This part holds the top of a vertical feed screw on a machine tool's saddle and carries the servo motor above it. Datum: the screw's axis and shoulder; heights run upward, y to the front, in mm.

- Saddle: flat seat at 165, x ±115, y -95 to 50, with M12 threads at x ±96, y -75 and 28. A channel, x ±80 from y -65 forward, runs down through it and is open in front.
- Thrust bearings: 62 outside, 0 to 30. Shaft seal: 52 outside, 35 to 42.
- Cover, from below: spigot 61.9, flange at -4.5, four M6 on 78.
- Lock nut: 45 to 57. Coupling: 81 diameter, 64 to 159, clamp screws 13 from its ends. Keys reach all three from the front.
- Motor: face at 200, pilot 114.3, four M12 on 200.

Both screw circles lie on the diagonals. A stall at 28 N m on a 12 mm lead pushes 14.7 kN up or down. Expect coolant mist. We need 48 a year.

Motor and bearings must share one axis, so a plate and a pot form one piece. Milled from a solid block, it would lose about three quarters as chips. I cast it in grey iron round one core, then turn it from both ends. The plate's edges have 1.2° of draft. The pot's outside is straight over the 169 mm below the plate and would not leave the sand so: the pattern tapers by 1.2° there too, which adds 3.5 mm a side. With 3 mm of stock at the foot and 6.5 at the plate, I turn the outside to 120.

The pot is 120 across, which leaves 5 mm to the channel's rear wall. Its 92 bore clears the coupling by 5.5 mm all round. One front window, 70 x 107, reaches the lock nut and both clamp screws. Its sill at 46 stands 4 mm above the pot's floor, and coolant that condenses inside would stand that deep over the shaft seal. So a drain 40 wide, formed by the same core, runs out through the sill at 40, 2 mm below the floor. It starts 4 mm in front of the seal's seat.

An upward push lands on the shoulder above the bearings: 14,700 N / (π/4 x (62² - 54²)) = 20 MPa, low for iron in compression. The seat runs 4 mm past the bearings to guide the cover's spigot.

The thrust lies nearer the front screws: 14.7 x 75/103 / 2 = 5.4 kN each, well under an M12's preload. The plate is 35 thick, so their heads sink 1 mm below the motor face with 22 mm of iron under them. Two 10 mm dowels, reamed at assembly, keep the alignment.

The part in build123d (millimetres):

```python
"""Z motor housing. Here z runs down from the screw's shoulder, so the brief's heights change sign; y runs to the front."""

import math
from build123d import *

LEAD_IN = 1
REAMER_UNDER = 0.01
DOWEL_HOLE = {10: 24, 16: 32}
PITCH = {6: 1, 8: 1.25, 10: 1.5, 12: 1.75, 16: 2, 20: 2.5, 24: 3, 30: 3.5}  # ISO 261 coarse
CLEAR = {6: 6.6, 8: 9, 10: 11, 12: 13.5, 16: 17.5, 24: 26}  # ISO 273 medium
HEAD = {6: 10, 8: 13, 10: 16, 12: 18, 16: 24, 24: 36}  # ISO 4762


class F40:
    """A ball screw with its DIN 69051 nut, and what is sized by it."""
    d = 40
    lead = 12
    journal = 30
    seat = 62  # outside of the bearings
    tail_bearing = 16  # width of the 6206 at the screw's lower end
    groove = 28.6  # DIN 471
    nut = (63, 69, 93, 14, 70)  # body diameter, body length, flange diameter, flange thickness, over the flats
    nut_circle = 78
    nut_screw = 8
    housing = (120, 106, 84)  # the nut's: width, axis to foot, screws across
    cover = 94
    cover_circle = 78
    nose = 60  # of the buffer
    lock_nut = 45
    tail = (140, 60, 104)  # width, axis to foot, screws across
    tail_screw = (12, 30)  # thread, iron under the head
    seal = (40, 52, 7)  # DIN 3760: shaft, outside, width
    motor_face = -200


THRUST_B = 15
SEAT_FACE = 4
SHOULDER_BACK = -42  # wall behind the thrust bearings
MOTOR_RECESS = 114.3
RECESS_DEEP = 5
MOTOR_CIRCLE = 200
PLATE, PLATE_T, PLATE_R, DRAFT = 220, 35, 8, 1.2  # plate of the Z motor housing
POT_D, POT_BORE, POT_R, POT_WINDOW = 120, 92, 5, (70, -153, -46)
POT_DRAIN = (40, 30, -60, -40)  # width, y of its inner end, span in z
PLATE_SCREWS, PLATE_DOWELS, PLATE_GRIP = [(x, y) for x in (-96, 96) for y in (-75, 28)], [(x, -24) for x in (-96, 96)], 22
POCKET_R = 10
UP = (Align.CENTER, Align.CENTER, Align.MIN)
WAYS = {"+X": (1, 0, 0), "-X": (-1, 0, 0), "+Y": (0, 1, 0), "-Y": (0, -1, 0), "+Z": (0, 0, 1), "-Z": (0, 0, -1)}


def across(y):
    """The plane at y, with x and z as its coordinates; it faces the rear."""
    return Plane.XZ.offset(-y)


def about(middle, half):
    return middle - half, middle + half


def window(u, v, r=0, mode=Mode.ADD):
    with Locations((sum(u) / 2, sum(v) / 2)):
        RectangleRounded(u[1] - u[0], v[1] - v[0], r, mode=mode) if r else Rectangle(u[1] - u[0], v[1] - v[0], mode=mode)


def outline(points, r=0):
    face = Face(Wire.make_polygon(points))
    add(face.fillet_2d(r, face.vertices()) if r else face)


def turned(profile):
    """A round piece from its (radius, z) section."""
    with BuildPart() as piece:
        with BuildSketch(Plane.XZ):
            outline(profile)
        revolve(axis=Axis.Z)
    return piece.part


def polar(circle, angles):
    return [(circle / 2 * math.cos(math.radians(a)), circle / 2 * math.sin(math.radians(a))) for a in angles]


def tapped(places, along, m, deep):
    return {"holes": [tuple(p) for p in places], "along": along, "d": round(m - PITCH[m], 1), "depth": deep + 3 * PITCH[m], "tap": m, "tap_depth": deep}


def drilled(places, along, d, depth, **more):
    return {"holes": [tuple(p) for p in places], "along": along, "d": d, "depth": depth, **more}


def dowelled(places, along, d, upper=0):
    """Dowel holes, drilled and reamed at once through the upper piece and into the lower when the joint has been aligned."""
    return drilled(places, along, d - REAMER_UNDER, upper + DOWEL_HOLE[d], together=True)


def sunk(places, along, m, depth, grip):
    """Clearance holes whose counterbores leave `grip` under the screws' heads."""
    return drilled(places, along, CLEAR[m], depth, counterbore=(HEAD[m] + 2, depth - grip))


def drill(table):
    """Cuts the holes of a table into the part that is being built."""
    tools = []
    for row in table:
        r, depth = row["d"] / 2, row["depth"]
        wide, deep = (row["tap"], row["tap_depth"]) if "tap" in row else row.get("counterbore", (row["d"], depth))
        tool = turned([(0, 0), (wide / 2, 0), (wide / 2, deep), *[(r, deep), (r, depth)] * (deep < depth), (0, depth)])
        tools += [tool.moved(Plane(p, z_dir=WAYS[row["along"]]).location) for p in row["holes"]]
    add(tools, mode=Mode.SUBTRACT)


def seat(d, mouth, floor):
    """Cuts a bore on the z axis, with a lead-in at its mouth."""
    inward = math.copysign(LEAD_IN, floor - mouth)
    add(turned([(0, mouth), (d / 2 + LEAD_IN, mouth), (d / 2, mouth + inward), (d / 2, floor), (0, floor)]), mode=Mode.SUBTRACT)


PLATE_HOLES = sunk([(*p, F40.motor_face) for p in PLATE_SCREWS], "+Z", 12, PLATE_T, PLATE_GRIP)
PLATE_PINS = dowelled([(*p, F40.motor_face) for p in PLATE_DOWELS], "+Z", 10, PLATE_T)


def cover_holes(f, z):
    return [(*p, z) for p in polar(f.cover_circle, range(45, 360, 90))]


def motor_holes(f):
    return tapped([(*p, f.motor_face) for p in polar(MOTOR_CIRCLE, range(45, 360, 90))], "+Z", 12, 20)


def seat_taps(f):
    return tapped(cover_holes(f, SEAT_FACE), "-Z", 6, 16)


def bearing_seat(f):
    """The seats of the thrust pair and the shaft seal above it, and the recess for the motor, with the tapped holes round them."""
    seat(f.seat, SEAT_FACE, -2 * THRUST_B)
    seat(f.seal[1], -2 * THRUST_B, SHOULDER_BACK)
    with Locations((0, 0, f.motor_face)):
        Cylinder(MOTOR_RECESS / 2, RECESS_DEEP, align=UP, mode=Mode.SUBTRACT)
    drill([seat_taps(f), motor_holes(f)])


def pot_hollow():
    with BuildPart() as hollow:  # room for the coupling
        with Locations((0, 0, F40.motor_face)):
            Cylinder(POT_BORE / 2, SHOULDER_BACK - F40.motor_face, align=UP)
        fillet(hollow.edges().sort_by(Axis.Z)[-1], POT_R)
    return hollow.part


with BuildPart() as housing:
    with BuildSketch(Plane.XY.offset(F40.motor_face)):
        RectangleRounded(PLATE, PLATE, PLATE_R)
    extrude(amount=PLATE_T, taper=DRAFT)
    with Locations((0, 0, F40.motor_face)):
        Cylinder(POT_D / 2, SEAT_FACE - F40.motor_face, align=UP)  # as turned; the pattern tapers here too
    add(pot_hollow(), mode=Mode.SUBTRACT)
    with BuildSketch(across(0)):  # window for the keys of the lock nut and of both the coupling's hubs
        window(about(0, POT_WINDOW[0] / 2), POT_WINDOW[1:], POCKET_R)
    extrude(amount=-POT_D, mode=Mode.SUBTRACT)
    with BuildSketch(across(POT_DRAIN[1])):  # drain through the window's sill, lower than the floor
        window(about(0, POT_DRAIN[0] / 2), POT_DRAIN[2:], POT_R)
    extrude(amount=-POT_D, mode=Mode.SUBTRACT)
    bearing_seat(F40)
    drill([PLATE_HOLES, PLATE_PINS])

result = housing.part
```
